Covers the long slot in the top of a linear stage, and runs through the carriage as this passes.

- Datum: inner face of the idle end plate (x = 0), slot centreline, top of the covers (z = 0).
- Slot: 30 mm wide, from x = 0 to 700. Magnetic tape lies along both sides, 16.3 to 19.3 mm from the centreline.
- Clamps on both end plates, each 15 mm deep, with M3 screws at x = −5 and 705, at 0 and ±15.5 across.
- Carriage, here at x = 194: its guides lift the strip 8.5 mm and lay it down again, with 18° slopes and 40 mm bend radii. The guides are 38 mm wide, in a passage 47 mm wide.
- Travel: 500 mm at 200 mm/s, eight hours a day, in dust and light chips.
- It must lie flat without being pulled tight.
- Yearly need: 600.

The strip has to bend at every pass, spring back flat and stick to magnets. Full-hard 301 stainless does all three, because cold rolling makes it both springy and magnetic.

Thickness follows from the bend. At 0.15 mm and 40 mm radius the stress is 193,000 × 0.075 / 40 = 360 MPa, well below yield. But each pass bends the strip both ways, and 200 mm/s over 500 mm makes up to 11,500 passes in eight hours, so fatigue sets the limit. That is roughly 40% of the tensile strength of 1,280 MPa, or 510 MPa: the stress is still below it, but with less to spare, and rough laser-cut edges lower it. Fatigue and wear over long running are to be tested.

A width of 40 mm overlaps the slot by 5 mm on each side and covers both tapes. The ends reach 13.5 mm onto the plates. Slots of 5.4 × 3.4 mm under the clamps let the strip be smoothed out before it is fixed.

It is laser-cut flat, then its edges are deburred and polished, as cracks would start there. It is never formed. The bow shown is elastic, and it travels with the carriage.

CAD program (CadQuery, mm):

```python
"""Dust strip. A springy band that lies on the covers and bows up through the carriage. The band stays still; its bow travels with the carriage."""

from math import radians, tan
import cadquery as cq

BODY_L = 700
CARRIAGE_X = 194
CLEARANCE = {3: 3.4, 4: 4.5, 5: 5.5}
PLATE_T = 15
CLAMP_PITCH = 15.5
CLAMP_INSET = 5
STRIP_W = 40
STRIP_T, STRIP_INSET = 0.15, 1.5  # full hard, and so magnetic
STRIP_SLOT_L = 5.4  # under the clamps, to set the strip without tension
HUMP_H, HUMP_X, HUMP_ANGLE, HUMP_R = 8.5, 31, 18, 40  # the strip's way through the carriage
CLAMP_SCREWS = (-CLAMP_PITCH, 0, CLAMP_PITCH)
STRIP_X = (-PLATE_T + STRIP_INSET, BODY_L + PLATE_T - STRIP_INSET)
STRIP_HOLES = [(x, y) for x in (-CLAMP_INSET, BODY_L + CLAMP_INSET) for y in CLAMP_SCREWS]
HUMP_RUN = HUMP_H / tan(radians(HUMP_ANGLE))


def outline(corners, plane="XY"):
    """A closed wire through corners (u, v, radius), each rounded one turning by HUMP_ANGLE."""
    wire = cq.Workplane(plane).moveTo(*corners[0][:2])
    for before, (u, v, radius), after in zip(corners, corners[1:], corners[2:] + corners[:1]):
        if radius:
            corner = cq.Vector(u, v)
            reach = radius * tan(radians(HUMP_ANGLE / 2))
            start = corner + (cq.Vector(*before[:2]) - corner).normalized() * reach
            end = corner + (cq.Vector(*after[:2]) - corner).normalized() * reach
            wire = wire.lineTo(start.x, start.y).tangentArcPoint((end.x, end.y), relative=False)
        else:
            wire = wire.lineTo(u, v)
    return wire.close()


shift = STRIP_T / 2 * tan(radians(HUMP_ANGLE / 2))


def skin(z, out, foot_r, crest_r):
    foot, crest = HUMP_X + HUMP_RUN + out, HUMP_X + out
    return [(STRIP_X[0], z, 0), (CARRIAGE_X - foot, z, foot_r), (CARRIAGE_X - crest, z + HUMP_H, crest_r),
            (CARRIAGE_X + crest, z + HUMP_H, crest_r), (CARRIAGE_X + foot, z, foot_r), (STRIP_X[1], z, 0)]


under, over = skin(0, -shift, HUMP_R + STRIP_T, HUMP_R), skin(STRIP_T, shift, HUMP_R, HUMP_R + STRIP_T)
strip = outline(under + over[::-1], "XZ").extrude(STRIP_W / 2, both=True)
slots = cq.Workplane("XY").pushPoints(STRIP_HOLES).slot2D(STRIP_SLOT_L, CLEARANCE[3]).extrude(STRIP_T)

result = strip.cut(slots)
```
